Each thruster of a pool robot needs a seat on a 3 mm side plate, so that it comes off in one piece for repair.

Datum: thruster axis is z, positive toward the propeller; y points away from the plate, whose face is at y -29. Sizes in mm.

- Thruster body: 27 across.
- Two U-shaped clamps, 7 wide, at z -35 and -19.5, pull the body toward the plate. Their ears reach x ±22 with undersides at y -22.25. Screws of 2.2 at x ±18.5 may draw them down 0.25 at most, and pull 115 N each; they reach 5.5 below the ears.
- From the plate: two 2.9 tapping screws at x 0, z -35 and -19.5, entering 6.5.
- A guard ring, 55 across, starts at z 7.5.
- Worst load: the robot's 24 N set down on that ring at z 15, along x.
- Pool water; 240 a year.

The body hangs 15.5 mm off the plate, and the load comes in at the clamps, so I build up height only there. A 5 mm base, 52 x 45 mm, carries two saddles 7 mm wide, hollowed to the body's 27 mm. Beside each saddle a raised seat stops the clamp's ear after 0.25 mm, so no one can crush the thruster.

The base ends at z 4, since the guard ring would strike it from 7.5 on.

Set down, 24 N acts 42 mm from the middle of the two plate screws, which are 15.5 mm apart: 65 N each, plus 12 N direct. That is 77 / (2.9 x 6.5) = 4 MPa in the ABS. The load also stands 29 mm off the plate and tips the base about its edge, which pulls the two screws with 24 x 29 / 22.5 = 31 N between them.

At 240 a year it is filament-printed, on its back with saddles up, so it needs no support. The clamp screws then pull across the layers, but 115 N on a seat of 7 x 9.3 mm is under 2 MPa.

The part in CadQuery (millimetres):

```python
"""Cradle."""

import cadquery as cq

SIDES = (-1, 1)  # either side of the thruster's axis, along x
ST29_PILOT, ST22_PILOT = 2.3, 1.75  # ISO 7049 tapping screws 2.9 and 2.2
SHEET = 3  # thickness of the side plate
SIDE_IN = 146
SIDE_OUT = SIDE_IN + SHEET
THRUSTER_Y = 178
BODY_D = 27
CLAMP_Z = (-35, -19.5)
CLAMP_W = 7
CLAMP_SCREW = 18.5
EAR_SEAT = 6.5
CRADLE_T, CRADLE_Z, CRADLE_HALF, CRADLE_R, SADDLE_Y, SADDLE_PILOT = 5, (-48, 4), 22.5, 5, -8, 8
CRADLE_BACK = SIDE_OUT - THRUSTER_Y

back = cq.Plane(origin=(0, CRADLE_BACK, 0), xDir=(0, 0, 1), normal=(0, 1, 0))
clamps = [(z, 0) for z in CLAMP_Z]

cradle = (
    cq.Workplane(back)
    .center(sum(CRADLE_Z) / 2, 0)
    .rect(CRADLE_Z[1] - CRADLE_Z[0], 2 * CRADLE_HALF)
    .extrude(CRADLE_T)
    .edges("|Y")
    .fillet(CRADLE_R)
)
# seats for the clamps' ears
seats = cq.Workplane(back).pushPoints(clamps).rect(CLAMP_W, 2 * CRADLE_HALF).extrude(EAR_SEAT)
# a saddle under each clamp
saddles = (
    cq.Workplane(back)
    .pushPoints(clamps)
    .rect(CLAMP_W, BODY_D - 0.6)
    .extrude(SADDLE_Y - CRADLE_BACK)
)
body = cq.Workplane("XY").circle(BODY_D / 2).extrude(-CRADLE_Z[0], both=True)
pilots = (
    cq.Workplane(back)
    .pushPoints(clamps)
    .circle(ST29_PILOT / 2)
    .extrude(SADDLE_PILOT)
)
ear_pilots = (
    cq.Workplane(back)
    .pushPoints([(z, s * CLAMP_SCREW) for z in CLAMP_Z for s in SIDES])
    .circle(ST22_PILOT / 2)
    .extrude(SADDLE_PILOT)
)

result = cradle.union(seats).union(saddles).cut(body).cut(pilots).cut(ear_pilots)
```
